This piece joins a vertical mixing spindle to its motor. Datum: the spindle's axis, y toward the far side.

- It lies on two rails, 40 mm wide, centred at x = −154.1 and +190.9.
- Posts rise beside it at the ends of both rails; their inner faces are at y = −698 and +98.
- The spindle housing has a 95.94 mm pilot, a 130 mm flange on top and four M8 screws on a 112 mm circle, at 45°.
- A pedestal of 199 mm diameter stands on top, with four M10 screws on 166 mm, at 45°.
- A sensor with a 17 mm nut comes through at (83, 0).
- Four 30 mm motor pillars are welded underneath at x = ±115, y = −488 and −238.

The belt pulls spindle and motor together with 955 N, 150 mm below the underside. The cabinet may be damp. We build 30 a year.

Spindle and motor must keep their distance under belt pull, so one thick plate carries both. I take 304 stainless, 12.7 mm, laser cut. Pull times the distance to mid-plate is 955 × 157 mm = 150 N m. The weakest section crosses the housing's bore and the sensor's hole, where 223 of the 345 mm width are left. Its modulus is 223 × 12.7²/6 = 6,000 mm³ and the stress 25 MPa.

The outline runs from the middle of one rail to the middle of the other, and from y = −690 to +96, clear of the posts. Between the far posts it steps out to +116, because the pedestal's foot reaches +99.5.

Welding pillars and rails will pull the plate. It is stress relieved after cutting, and the 96 mm bore and the M8 and M10 threads are machined only in the finished frame. The sensor gets a 26 mm hole, which lets its nut through.

CAD program (OpenSCAD, mm):

```openscad
// Drive plate. Lies on the two rails; its origin is on the spindle's axis, and z = 0 is its underside.

$fn = 96;

SKIN = 1.9;
PLATE_13 = 12.7;
WIDTH = 880;
RISER_X = 345;
TUBE = 40;
INSET = SKIN + TUBE / 2;
FRONT_X = INSET;
MID_X = RISER_X + INSET;
BOWL_X = 176;
BOWL_Y = 740;
HOUSING_R = 48;
HOUSING_PCD = 112;
PEDESTAL_PCD = 166;

x0 = FRONT_X - BOWL_X;
x1 = MID_X - BOWL_X;
y0 = 50 - BOWL_Y;
y1 = WIDTH - 44 - BOWL_Y;
corner_r = 6;

module circle_of(d, n, start = 45) {
    for (k = [0 : n - 1])
        rotate(start + 360 * k / n)
            translate([d / 2, 0])
                children();
}

module outline() {
    offset(r = corner_r)
        offset(delta = -corner_r)
            translate([x0, y0])
                square([x1 - x0, y1 - y0]);

    // Tongue on the far edge, rooted in the plate
    polygon([
        [-110, y1 - 20], [110, y1 - 20], [110, y1],
        [90, y1 + 20], [-90, y1 + 20], [-110, y1]
    ]);
}

linear_extrude(height = PLATE_13)
    difference() {
        outline();
        circle(r = HOUSING_R);
        circle_of(HOUSING_PCD, 4) circle(d = 8);    // M8
        circle_of(PEDESTAL_PCD, 4) circle(d = 10);  // M10
        translate([PEDESTAL_PCD / 2, 0]) circle(d = 26);
    }
```
